The roller brush of a pool robot is driven at its left end. At the right it only needs something to turn on, at 110 rpm, under water with grit about. That's your part, 30,000 a year.

All lengths run outward from the end face of the brush's shaft. The shaft is a 6 mm square bar, tapped M4 in its end. The brush's core stops at −13.1. A fixed plain bush, 16 bore, runs from 0.7 to 9.7; its outer face is a 24 mm flange. The brush needs 1 mm of end float there. Beyond the flange the part sits inside a wheel's ring gear, whose teeth come within 12.3 of the brush's axis from 10 to 26. The part goes in from outside, after the brush is in place, and has to come out again. If the robot is set down on its brush, this end takes 75 N.

Acetal slides well in a wet polymer bush and moulds accurately, so the journal is one moulded piece. Its running part is 15.9 across from 3.5 outward and slightly slimmer before that, so 6.2 of the bush's 9 mm carry. At 75 N the pressure is 75 / (15.9 × 6.2) = 0.8 MPa, which is low.

The inner end is a socket for the shaft's square, 12.5 deep with a flared mouth. Its play a side narrows from 0.19 just inside the flare to 0.09 at the floor. Its nose is slimmer than the journal, so it passes the bush easily.

A 3 mm floor lies against the shaft's end. An M4 screw clamps it there from outside, with its head sunk in a 10 mm recess.

A collar, 23 across and 6 long, starts at 10.7. That leaves the 1 mm of float to the bush's flange and about 0.7 to the teeth of the ring gear. It carries no teeth of its own, so the wheel beside it turns freely.

CAD program (build123d, mm):

```python
"""Brush journal. z runs outward from its inner end; the end face of the brush's shaft lies at z = 12.5."""

import math
from build123d import *

DRAFT = 0.6  # degrees, on deep walls and bosses
SLOPE = math.tan(math.radians(DRAFT))
UP, DOWN = (0, 0, 1), (0, 0, -1)
CLEAR = 4.4
SHAFT_FLAT = 3
SHAFT_END = 130.5
SQUARE_PLAY = 0.09  # each side, between a shaft's square and its moulded socket
BEARING_BORE = 16
PINION_X, PINION_HUB, PINION_SEAT, PINION_FACE = 118, BEARING_BORE - 0.1, 15.5, (23.2, 33.2)  # the collar leaves 1 mm of end float at the bush


def level(z):
    return Plane.XY.offset(z)


def outline(points, plane=Plane.XY):
    """A polygon; a point with a third number is rounded to that radius."""
    corners = [p[:2] for p in points]
    if sum(a[0] * b[1] - a[1] * b[0] for a, b in zip(corners, corners[1:] + corners[:1])) < 0:
        corners.reverse()
    with BuildSketch(plane) as shape:
        Polygon(*corners, align=None)
        for x, y, r in (p for p in points if len(p) == 3):
            fillet(shape.vertices().sort_by_distance((x, y, 0))[0], r)
    return shape.sketch


def oblong(x0, x1, y0, y1, r, plane=Plane.XY, inset=0):
    """A rectangle with round corners, made smaller all round by inset."""
    with BuildSketch(plane) as shape:
        with Locations(((x0 + x1) / 2, (y0 + y1) / 2)):
            Rectangle(abs(x1 - x0) - 2 * inset, abs(y1 - y0) - 2 * inset)
        if r:
            fillet(shape.vertices(), r - inset)
    return shape.sketch


def tapered(*sections):
    """The solid that runs straight from each section to the next."""
    return Solid.make_loft([s.faces()[0].outer_wire() for s in sections], ruled=True)


def rod(at, way, d, long):
    return Solid.make_cylinder(d / 2, long, Plane(at, z_dir=way))


def post(tip, way, d, long):
    """A drafted boss: d across at its tip, and wider toward its root, which lies along way."""
    return Solid.make_cone(d / 2, d / 2 + long * SLOPE, long, Plane(tip, z_dir=way))


def spun(points):
    """The solid of revolution about z of an outline in radius and height."""
    return Solid.revolve(outline(points, Plane.XZ).faces()[0], 360, Axis.Z)


def square(z, more=0):
    """The section of the shaft's 6 mm square, made larger all round by more."""
    return oblong(-SHAFT_FLAT, SHAFT_FLAT, -SHAFT_FLAT, SHAFT_FLAT, 0, level(z), -more)


def shaft_hub():
    """The journal without its collar, and the bores for the shaft's square and for the screw into the shaft's end."""
    low, r, deep = PINION_FACE[0], PINION_HUB / 2, SHAFT_END - PINION_X
    hub = spun([(0, 0), (r - 1.1, 0), (r - 0.5, 0.6), (r - 0.35, deep - 0.5), (r - 0.05, deep + 0.5), (r, deep + 3.5), (r, low + 1), (0, low + 1)])
    bores = [tapered(square(-0.1, 0.7), square(0.7, SQUARE_PLAY + 0.1), square(deep, SQUARE_PLAY)), rod((0, 0, 0), UP, CLEAR, 20),
             spun([(0, PINION_SEAT), (4.9, PINION_SEAT), (5, low + 2.6), (8.6, low + 2.6), (8.7, 40), (0, 40)])]
    return hub, bores


hub, bores = shaft_hub()
with BuildPart() as journal:
    add(post((0, 0, PINION_FACE[0] + 6), DOWN, 23, 6))
    add(hub)
    add(bores, mode=Mode.SUBTRACT)

result = journal.part
```
